Design the blade for a spraying drone's rotors that turn anticlockwise seen from above. Two blades make a rotor.

- Thrust per blade: 37 N in a hover at 2,550 rpm, up to 84 N at 3,800 rpm. Hover power matters, so use the disc that is there.
- Neighbouring rotor axes stand 860 mm apart.
- The blade swings on a pin 42 mm from the rotor's axis, about 94° each way, and is flung straight in flight.
- The hub leaves a gap of 8.7 mm for the root. A 1.2 mm washer of 18 mm diameter lies below, and a bronze bush of 10 mm outside diameter has a 1 mm flange above.
- A hub post, 18 mm wide, has its face 13.6 mm inboard of the pin and stops the swing.
- Sun, spray, grit, rough handling; replacements must be cheap. 3,600 a year.

A tip 360 mm from the pin gives a rotor of 804 mm, which leaves 56 mm to its neighbour. The blade is widest, 63 mm, at 112 mm from the pin and narrows to 15 mm at the tip. Its pitch falls from 21° to 8° as the air speed rises outward.

Glass-filled nylon, injection moulded, makes a cheap replacement. The price is stress at the eye. I estimate 75 g, so the pull at 3,800 rpm is 0.075 kg x 0.18 m x (398 rad/s)² = 2.1 kN. The root is 26 mm wide and 6.5 mm thick, which with washer and flange fills the gap. Beside the reamed 10 mm hole, (26 - 10) x 6.5 = 104 mm² carries 20 MPa on average and perhaps three times that at the hole's edge. The thrust bends the root too. The pull keeps the blade nearly straight, so the thrust's lever at the pin is only about √(EI / pull) = √(5,500 MPa x 595 mm⁴ / 2,100 N) = 39 mm. That makes 84 N x 39 mm = 3.3 N m, or 29 MPa on the 16 x 6.5² / 6 = 113 mm³ beside the hole. The underside there carries about 50 MPa in all, and the hole's edge may see 100 MPa, close to what damp glass-filled nylon bears. That needs an endurance test, on damp blades and with full thrust and full speed together.

The root stays flat for 10 mm outboard of the pin, past its washer. From there a fairing leads its whole section into the aerofoil, so the thin trailing edge meets no step.

The model, in CadQuery:

```python
"""Blade CCW."""

import math
import cadquery as cq

BLADE_ROOT_T = 6.5
BLADE_ROOT_R = 13
BUSH_D = 10
BLADE_ROWS = [(7, 11.5, -10.5, 0, 5.8, 0), (17, 12.5, -14, 5, 6.3, 0.3), (31, 13.5, -22, 14, 5.8, 1.5), (50, 17, -32, 20, 5, 2.5), (76, 20, -41, 21, 4.6, 3),
              (112, 21, -42, 20, 4.4, 2.5), (160, 21, -38, 17, 4, 1.5), (215, 19, -32, 14, 3.5, 0), (270, 16, -24, 12, 2.9, -1.5),
              (315, 13, -17, 10, 2.4, -3), (345, 10, -12, 9, 2, -4), (360, 6, -9, 8, 1.6, -4.5)]
BLADE_ROOT_END, BLADE_ROOT_DRAFT = 10, 2              # the flat root reaches past its washer and the corner of the post that stops it
FAIRING_ROW = BLADE_ROWS[3]                           # the root's fairing runs out inside this section
FAIRING_CHORD, FAIRING_DEPTH, FAIRING_SLOPE = (0.15, 0.7), 0.4, 0.01   # its end, in parts of that section's chord and thickness


def tan(degrees):
    return math.tan(math.radians(degrees))


def blade_point(row, along, above):
    """A point of a section: along runs from 0 at the leading edge to 1, above from -1 (face) to 1 (back)."""
    station, lead, trail, pitch, thick, rise = row
    half = thick * (1.4845 * math.sqrt(along) - 0.63 * along - 1.758 * along ** 2 + 1.4215 * along ** 3 - 0.518 * along ** 4) + 0.4 * along
    camber = 0.12 * (lead - trail) * along * (1 - along) * min(pitch / 7, 1)
    y = lead + (trail - lead) * along
    return cq.Vector(station, y, rise + y * tan(pitch) + camber + above * half)


def blade_section(row):
    steps = [1 - math.cos(math.pi * k / 14) for k in range(8)]
    points = [blade_point(row, t, 1) for t in steps[:0:-1]] + [blade_point(row, t, -1) for t in steps]
    return cq.Wire.assembleEdges([cq.Edge.makeSpline(points, parameters=list(range(len(points)))), cq.Edge.makeLine(points[-1], points[0])])


def root_fairing():
    """Carries the root's whole section on into the aerofoil, so that the thin trailing edge meets no step."""
    half = BLADE_ROOT_T / 2
    start = [cq.Vector(BLADE_ROOT_END, side * (BLADE_ROOT_R - abs(level) * half * tan(BLADE_ROOT_DRAFT)), side * level * half)
             for side in (1, -1) for level in (-1, 0, 1)]
    end = [blade_point(FAIRING_ROW, along + side * abs(level) * FAIRING_SLOPE, side * level * FAIRING_DEPTH)
           for side, along in zip((1, -1), FAIRING_CHORD) for level in (-1, 0, 1)]
    return cq.Solid.makeLoft([cq.Wire.makePolygon(start, close=True), cq.Wire.makePolygon(end, close=True)], True)


root = (
    cq.Workplane("XY")
    .moveTo(0, BLADE_ROOT_R)
    .threePointArc((-BLADE_ROOT_R, 0), (0, -BLADE_ROOT_R))
    .lineTo(2 * BLADE_ROOT_R, -BLADE_ROOT_R)
    .lineTo(2 * BLADE_ROOT_R, BLADE_ROOT_R)
    .close()
    .extrude(BLADE_ROOT_T / 2, taper=BLADE_ROOT_DRAFT)
    .mirror("XY", union=True)
)
beyond_root = (
    cq.Workplane("XY", origin=(BLADE_ROOT_END, 0, 0))
    .box(2 * BLADE_ROOT_R, 4 * BLADE_ROOT_R, 2 * BLADE_ROOT_T, centered=(False, True, True))
)

result = (
    root.cut(beyond_root)
    .union(cq.Workplane(obj=root_fairing()))
    .union(cq.Workplane(obj=cq.Solid.makeLoft([blade_section(row) for row in BLADE_ROWS])))
    .cut(cq.Workplane("XY").cylinder(2 * BLADE_ROOT_T, BUSH_D / 2))
)
```
